Two small servo motors lie across a robot's forearm, each driving a toothed belt. One part, the same for both, must hold a motor and let the fitter tension its belt. Take the motor's axis as datum, X along the forearm toward the other pulley, Z from the motor's face toward its pulley; mm. The motor has a 40 square flange, a 30 pilot 2.5 high, and two M4 screws on a 46 circle at 45° and 225°, which come from behind and reach 4 past its face. The forearm's seat is level with that face, in a recess of 47 × 70 (X × Y), with M3 threads at (±13, ±29.5). The belt needs 3 of adjustment along X. It pulls the shaft with up to 130 N at Z 15. The space is dry and covered. Make 1,600 a year.

Nothing here needs depth, so a flat plate will do: 4 mm S235, laser cut, with the motor's threads drilled and tapped in a jig, then zinc plated.

It measures 42 × 68 mm. With 1.5 mm of travel either way it sweeps 45 mm in a 47 mm recess. Four slots, 3.4 mm wide with centres 3 mm apart, run along X and give the belt its adjustment.

A 30.3 mm hole locates the motor's pilot and leaves almost 6 mm of plate on each side. The M4 screws come from behind, so the plate itself is tapped; 4 mm gives them one diameter of thread.

Friction holds the setting. Four M3 screws at about 3 kN each grip with 4 × 3,000 × 0.15 = 1,800 N, far above the belt's 130 N.

The model, in OpenSCAD:

```openscad
// Wrist motor plate.

$fn = 96;

clear = 3.4;  // M3

// AC servo motor
servo_pilot = 30;
servo_circle = 46;
servo_bolt = 4;
servo_bolts = 2;

small_plate = 4;
wrist_plate_size = [42, 68];
wrist_plate_corner = 5;
wrist_plate_spots = [for (x = [-13, 13], y = [-29.5, 29.5]) [x, y]];
slot_travel = 3;
pilot_room = 0.3;

// A rectangle with round corners.
module rounded(size, corner) {
    offset(r = corner)
        square([size.x - 2 * corner, size.y - 2 * corner], center = true);
}

// A slot along X; travel is between the centres of its ends.
module slot(travel, d) {
    hull()
        for (x = [-travel / 2, travel / 2])
            translate([x, 0])
                circle(d = d);
}

module motor_taps() {
    for (k = [0 : servo_bolts - 1])
        rotate(45 + 360 * k / servo_bolts)
            translate([servo_circle / 2, 0])
                circle(d = servo_bolt);
}

module plate() {
    linear_extrude(height = small_plate)
        difference() {
            rounded(wrist_plate_size, wrist_plate_corner);
            circle(d = servo_pilot + pilot_room);
            for (spot = wrist_plate_spots)
                translate(spot)
                    slot(slot_travel, clear);
            motor_taps();
        }
}

plate();
```
